Two of these hold the dirt tray under the top of a pool robot; hung by its tail and full of water, the robot can put 80 N on one of them. It swings on 2 mm steel pins in two lugs of the top, 3 mm thick, bored 2.2 mm, with inner faces 22.4 mm apart, and from the pins' axis the tray's catch has its underside 10 mm below, 20 mm wide, reaching 2 mm outboard. It opens 19 degrees by one finger and must stay open or shut by itself: for this the top has a rib that runs upward from 9.3 mm above the pins, its face 1.95 mm to one side of the middle plane, with a ridge 0.95 mm high, 3.2 mm inboard. The recess is 45 mm wide, nothing may stand more than 10.5 mm outboard of the pins while it is shut, and sand and chlorine get everywhere.

A latch that hangs under load should pull itself shut. The hook meets the catch from 0.4 mm inboard to 2 mm outboard of the pins, so the load's middle lies about 0.8 mm outboard and draws the hook in.

Acetal is springy and runs well on wet plastic. The mould opens along the pins' axis, so hook and pin holes need no slide.

The hook is 20 mm wide and about 2.9 mm thick at its root. With 80 N at 4.2 mm: 336 N mm / 28 mm³ = 12 MPa. The pins are tight in 1.98 mm holes here and turn in the lugs.

A tail, 1.6 mm thick, rises to the rib and carries a 0.95 mm pip. To pass the ridge it bends aside by 0.75 mm, which gives the click both ways. The face is 35 mm wide, and its lip, 17 mm below the pins, gives the finger leverage.

The model, in FreeCAD:

```python
"""Latch. About its pins; the face looks to -y."""

import math

import FreeCAD as App
import Part
from FreeCAD import Vector

SEAM_Z = 68
PIN_L = 12
PIN_SEAT = 1.98
LATCH_W = 35
LATCH_FACE_Y = 162
LATCH_LIP_Z = 48
PIVOT_Y, PIVOT_Z, PIVOT_R, LATCH_LUG_X = 157, 65, 3, (11.2, 14.2)
CATCH_Y = 159
CATCH_Z = 55
CATCH_W = 20
HOOK_Y, HOOK_PLAY = 156.6, 0.4  # the hook bears just outboard of the pins, so that the tray's weight draws it shut
TAIL_Y = 156
TAIL_Z = 79.3
TAIL_T = 1.6
TAIL_PIP = 0.95


def at(y, z):
    return (PIVOT_Y - y, z - PIVOT_Z)


def section(*points):
    """Corners in the YZ plane, counterclockwise seen from +x."""
    return [Vector(0, *at(*p)) for p in points][::-1]


def outline(points, x):
    return Part.makePolygon([p + Vector(x, 0, 0) for p in points + points[:1]])


def prism(points, amount):
    """Extrude a section by amount each way."""
    return Part.Face(outline(points, -amount)).extrude(Vector(2 * amount, 0, 0))


def tapered(points, amount, taper):
    """Extrude a section by amount each way, its sides drawn in by taper degrees."""
    inset = amount * math.tan(math.radians(taper))
    end = []
    for i, p in enumerate(points):
        a = (p - points[i - 1]).normalize()
        b = (points[(i + 1) % len(points)] - p).normalize()
        end.append(p + (b - a) * (inset / a.cross(b).x))
    return Part.makeLoft([outline(end, -amount), outline(points, 0), outline(end, amount)], True, True)


face, top, hook, lip = LATCH_FACE_Y, SEAM_Z - 1.2, CATCH_Z - HOOK_PLAY, LATCH_LIP_Z

# the face, with a lip for the finger
latch = tapered(
    section((face, top), (face, 56), (face + 1.2, lip), (face + 3.6, lip), (face + 2.7, 56), (face + 2.5, top)),
    LATCH_W / 2, 0.6)
corners = Part.makeBox(LATCH_W + 0.02, 15, 30, Vector(-LATCH_W / 2 - 0.01, -15, lip - PIVOT_Z - 0.01))
corners = corners.makeFillet(3, [e for e in corners.Edges if e.BoundBox.YLength > 14])
latch = latch.common(corners)

# knuckle
lug = LATCH_LUG_X[0] - 0.15
knuckle = Part.Face(Part.makePolygon([
    Vector(-lug, 0, 0),
    Vector(-lug, -(PIVOT_R - 0.25), 0),
    Vector(0, -PIVOT_R, 0),
    Vector(lug, -(PIVOT_R - 0.25), 0),
    Vector(lug, 0, 0),
    Vector(-lug, 0, 0),
])).revolve(Vector(0, 0, 0), Vector(1, 0, 0), 360)
web = tapered(
    section((PIVOT_Y, top - 0.3), (PIVOT_Y, top - 3.3), (face + 1, top - 3.8), (face + 1, top - 0.3)),
    lug, 0.8)

# hook
catch_hook = tapered(
    section((HOOK_Y, hook), (HOOK_Y, hook - 1), (HOOK_Y + 2, hook - 2.7), (face + 1.5, hook - 3), (face + 1.5, hook)),
    CATCH_W / 2, 0.5)

# the rib that shuts on the catch, and the tail
rib = prism(
    section((CATCH_Y + 0.05, top - 2), (CATCH_Y + 0.05, hook - 1), (face + 1, hook - 1), (face + 1, top - 2)),
    TAIL_T / 2)
tail = prism(
    section((TAIL_Y - 2, TAIL_Z), (PIVOT_Y - 2.5, PIVOT_Z + 1), (PIVOT_Y + 2.5, PIVOT_Z + 1), (TAIL_Y + 2, TAIL_Z)),
    TAIL_T / 2)
tail_end = Vector(TAIL_T / 2, *at(TAIL_Y, TAIL_Z))
tail_round = Part.makeCylinder(2, TAIL_T, tail_end, Vector(-1, 0, 0))
pip = Part.makeCone(1.6, 1.6 - TAIL_PIP, TAIL_PIP, tail_end, Vector(1, 0, 0))

latch = latch.multiFuse([knuckle, web, catch_hook, rib, tail, tail_round, pip]).removeSplitter()

for side in (1, -1):
    start = Vector(side * (LATCH_LUG_X[1] - PIN_L - 0.3), 0, 0)
    latch = latch.cut(Part.makeCylinder(PIN_SEAT / 2, PIN_L, start, Vector(side, 0, 0)))

result = latch
Part.show(result)
```
